The passive joints of a robot's linkage each end in a locknut, sunk in a round recess. I need a closure that keeps flour and crumbs off nut and thread and looks finished from outside.

Measured from the lug's machined face: the recess is 70.0 mm in diameter and at least 14 deep. The face itself is 88 across on the smallest lug. The nut is 44 across and may stand 1 mm proud of the face. The pin's threaded end, 30 across, may stand 3 mm proud. A washer of 56 lies at the bottom, at least 10 below the face.

The joint swings all day but puts no load on the closure, which must not shake loose. It comes off only when a bearing is changed. Five joints per robot make 1,500 a year.

With nothing to carry, the piece can hold itself by a light press fit, which saves screws and threads in the lug. It is turned from 6061-T6 bar, spigot and rim in one chucking, then painted with the spigot left bare so that the fit stays true.

The spigot is 70.08 mm for the 70 mm recess and only 4 mm long, so it ends well above the washer. An 88 mm rim rests on the lug's face, 9 mm wide all round, and covers the joint line.

Inside, a 50 mm hollow clears the 44 mm nut by 3 mm a side. It reaches 4 mm beyond the lug's face, which leaves 1 mm over the pin's end. The closed front is 2 mm thick.

The model, in FreeCAD:

```python
"""Pivot cap. z = 0 is the lug's machined face, and z runs into the recess: the closed front is at -6."""

import FreeCAD as App
import Part
from FreeCAD import Vector

NUT_ROOM = 70
TIGHT = 0.02  # on the diameter of a light press fit; ground seats that drive have twice as much, turned ones three times or more


def stepped(outside, bore, lead=0.5):
    """A profile from (diameter, from, to) steps outside and inside; each corner that stands out has a lead-in chamfer."""
    inside = [(d / 2, z) for d, *ends in bore for z in ends]
    corners = [Vector(d / 2, z, 0) for d, *ends in outside for z in ends] + [Vector(r, z, 0) for r, z in inside[::-1]]
    profile = []
    for before, p, after in zip(corners[-1:] + corners, corners, corners[1:] + corners[:1]):
        stands_out = (p - before).cross(after - p).z > 0 and p.x > 0 and min((p - before).Length, (after - p).Length) > 2.5 * lead
        profile += [p + (q - p).normalize() * lead for q in (before, after)] if stands_out else [p]
    return [(round(p.x, 4), round(p.y, 4)) for p in profile]


PIVOT_CAP_PROFILE = stepped([(88, -6, 0), (NUT_ROOM + 4 * TIGHT, 0, 4)], [(0, -6, -4), (50, -4, 4)], 1)

points = [Vector(r, 0, z) for r, z in PIVOT_CAP_PROFILE]
section = Part.Face(Part.makePolygon(points + points[:1]))
piece = section.revolve(Vector(0, 0, 0), Vector(0, 0, 1), 360)

result = piece
Part.show(result)
```
